- Joins a tilting faceplate to the arm that carries the work on a welding positioner. The two stand 78 apart.
- Rear: faceplate 20 thick with a 240 bore. Holes at a radius of 182 must stay open to a key, so keep within 345 across.
- Front: the arm's 50 mm plate, with a 120 bore and twelve holes for M20 on a circle of 180. Their heads are sunk, leaving 28 of plate under them. A hole for a dowel, 16.5 across and 12 deep, lies 125 below the axis. The arm is hung on by crane and must return to the same angle.
- Through the middle: a rotary union, 92 across, turned by a key 11.8 wide that reaches a radius of 52.
- Loads at the front face: 38 kN m of bending and 15 kN m of torque.
- 30 a year.

The front joint decides this piece. Twelve M20 screws at 170 kN each keep the face shut to 75 kN m, twice the bending. By friction they hold 12 × 170 × 0.15 × 0.09 = 28 kN m of torque.

Each hole is opened to 22 for its first 20 mm. That gives the screw 48 of free length to stretch, so it keeps its preload. An 80 mm screw still has 32 of thread.

A pilot 14 long carries the arm while the screws go in. A 16 mm dowel, 125 below the axis, sets the angle. In a 16.5 hole it has 0.5 of play and the pilot has 0.25, so the arm would sit up to (0.25 + 0.125) / 125 = 0.003 rad, or 0.17°, off either way. The arm's designer is therefore asked to ream that hole to 16.03, still 12 deep, which leaves (0.015 + 0.125) / 125 = 0.0011 rad, or 0.06°. The arm hangs 0.125 low on the pilot, and the dowel's chamfer lifts it into line as the screws draw it home.

The body is 320 across, so the weld to the faceplate carries 38 kN m / (π × 160²) = 470 N per mm. A 5 mm spigot centres it there.

The bore is 94 and has a 12 mm keyway, so the union floats. A flame-cut S355 disc is turned in two chuckings and broached. Threads and dowel hole follow after welding.

The model, in build123d:

```python
"""Hub. Stands between the faceplate, whose front is z = 0, and the arm's plate, at z = 78; -y is down. The rotary union floats in its bore, and is turned by the keyway"""

import math
from functools import cache
from build123d import *

HANGING = (Align.CENTER, Align.CENTER, Align.MAX)
G14, G34 = 13.157, 26.441  # G 1/4 and G 3/4 ports, ISO 228
PITCH = {4: 0.7, 5: 0.8, 6: 1, 8: 1.25, 10: 1.5, 12: 1.75, 16: 2, 20: 2.5, 24: 3, G14: 1.337, G34: 1.814}
TAP_DRILL = {4: 3.3, 5: 4.2, 6: 5, 8: 6.8, 10: 8.5, 12: 10.2, 16: 14, 20: 17.5, G14: 11.8}
CLEAR = {4: 4.5, 5: 5.5, 6: 6.6, 8: 9, 10: 11, 12: 13.5, 16: 17.5, 20: 22, 24: 25}
POINT = 0.3  # height of a drill's point over its diameter
LEAD_IN = 1
PILOT_PLAY = 0.25
DOWEL_GRIP = 0.02
HUB_L = 78
HUB_D, HUB_SPIGOT, HUB_PILOT, HUB_KEYWAY = 320, (240, 5), (120, 14), (12, 53)
ARM_BOLTS = 12
ARM_BOLT_R = 90
ARM_RELIEF = 20
ARM_THREAD = 56
ARM_DOWEL = 16
ARM_DOWEL_R = 125
ARM_DOWEL_DEEP = 20
UNION_HOUSING = 92
UNION_PLAY = 2
HUB_BORE = UNION_HOUSING + UNION_PLAY


def polar(r, angle):
    return r * math.cos(math.radians(angle)), r * math.sin(math.radians(angle))


def ring_angles(count, start=90):
    return [start + k * 360 / count for k in range(count)]


def half_section(*points):
    with BuildSketch(Plane.XZ) as section:
        Polygon(*points, align=None)
    return section.sketch


@cache
def drilled(d, depth):
    """A drilled hole down from z = 0, with its point."""
    with BuildPart() as hole:
        revolve(half_section((0, 0), (0, -depth - POINT * d), (d / 2, -depth), (d / 2, 0)), Axis.Z)
    return hole.part


def core_depth(d, thread):
    return math.ceil(thread + 3 * PITCH[d])


@cache
def tapped(d, thread):
    """A blind tapped hole down from z = 0."""
    with BuildPart() as hole:
        add(drilled(TAP_DRILL[d], core_depth(d, thread)))
        Cylinder(d / 2, thread, align=HANGING)
    return hole.part


def pilot_drill(d):
    return round(d) - (0.5 if d > 13 else 0.2)


@cache
def reamed(d, depth):
    """A blind reamed hole down from z = 0; it runs 1.9 past the depth, and its pilot 2."""
    with BuildPart() as hole:
        add(drilled(pilot_drill(d), depth + 2))
        Cylinder(d / 2, depth + 1.9, align=HANGING)
    return hole.part


ARM_HOLES = [polar(ARM_BOLT_R, a) for a in ring_angles(ARM_BOLTS, 180 / ARM_BOLTS)]
ARM_DOWEL_HOLE = (0, -ARM_DOWEL_R)

spigot, pilot, top = (HUB_SPIGOT[0] - PILOT_PLAY) / 2, (HUB_PILOT[0] - PILOT_PLAY) / 2, HUB_L + HUB_PILOT[1]
section = half_section((HUB_BORE / 2, -HUB_SPIGOT[1]), (spigot, -HUB_SPIGOT[1]), (spigot, 0), (HUB_D / 2, 0), (HUB_D / 2, HUB_L), (pilot, HUB_L), (pilot, top), (HUB_BORE / 2, top))
with BuildPart() as hub:
    revolve(section, Axis.Z)
    rims = hub.edges().filter_by(GeomType.CIRCLE).group_by(Axis.Z)
    chamfer(rims[0] + rims[-1], LEAD_IN)
    with BuildSketch():
        Rectangle(HUB_KEYWAY[1], HUB_KEYWAY[0], align=(Align.MIN, Align.CENTER))
    extrude(amount=top, both=True, mode=Mode.SUBTRACT)
    with Locations((0, 0, HUB_L)):
        with Locations(*ARM_HOLES):
            add(tapped(20, ARM_THREAD), mode=Mode.SUBTRACT)
            add(drilled(CLEAR[20], ARM_RELIEF), mode=Mode.SUBTRACT)  # gives the bolts length to stretch
        with Locations(ARM_DOWEL_HOLE):
            add(reamed(ARM_DOWEL - DOWEL_GRIP, ARM_DOWEL_DEEP), mode=Mode.SUBTRACT)

result = hub.part
```
